Between a crawler's wheel and the plate outside it there is a 34 mm space. The axle's end screw turns in a recess of the wheel that opens into it. Loose line and debris should be kept from that screw as far as possible.

- Datum: the plate's inner face, on the axle's line. The wheel's outer face is 34 mm away and turns.
- Four M6 cap screws, heads 10 across and 6 high, on a 78 circle at 45°. They enter from the wheel's side, pass through the plate and hold a pod beyond it, so they are there anyway.
- The end screw's head stops 15 mm inside the wheel's outer face; its washer is 44 across.
- No load but knocks.
- Sea water.

The yearly need is ten.

A plain cup in line with the axle does most of this, open towards the wheel. It is 31 long, so it covers all but 3 mm of the space and still clears the turning wheel. Line can still dip into the wheel's own recess, so this is a guard and not a seal.

The pod's four screws hold it, which saves fasteners. Their heads sit inside and reach out to a radius of 44. The bore is therefore 90, and with a 3 mm wall the outside is 96.

The floor is also 3 thick, with 6.6 holes for the screws and a 47 mm hole in the middle. For ten a year it is turned from 6061-T6; a pressed cup would need a tool.

The part in OpenSCAD (millimetres):

```openscad
// Hub guard.

$fn = 192;
eps = 0.01;

LEAD = 0.5;  // lead-in chamfer
CLEAR_M6 = 6.6;
HUB_GUARD_D = 96;
HUB_GUARD_LONG = 31;
HUB_GUARD_WALL = 3;
NECK_BORE = 67;
NECK_PCD = 78;

AXLE_CAP_ANGLES = [45, 135, 225, 315];

bore = HUB_GUARD_D - 2 * HUB_GUARD_WALL;

// Half of the turned section, as (radius, z)
module half_section() {
    r_neck = (NECK_BORE - 20) / 2;
    r_out = HUB_GUARD_D / 2;
    r_bore = bore / 2;
    polygon([
        [r_neck, 0],
        [r_out - LEAD, 0],
        [r_out, LEAD],
        [r_out, HUB_GUARD_LONG - LEAD],
        [r_out - LEAD, HUB_GUARD_LONG],
        [r_bore + LEAD, HUB_GUARD_LONG],
        [r_bore, HUB_GUARD_LONG - LEAD],
        [r_bore, HUB_GUARD_WALL],
        [r_neck, HUB_GUARD_WALL]
    ]);
}

// Places its children round a bolt circle
module on_circle(pcd, angles) {
    for (a = angles)
        rotate([0, 0, a])
            translate([pcd / 2, 0, 0])
                children();
}

difference() {
    rotate_extrude()
        half_section();
    on_circle(NECK_PCD, AXLE_CAP_ANGLES)
        translate([0, 0, -eps])
            cylinder(d = CLEAR_M6, h = HUB_GUARD_WALL + 2 * eps);
}
```
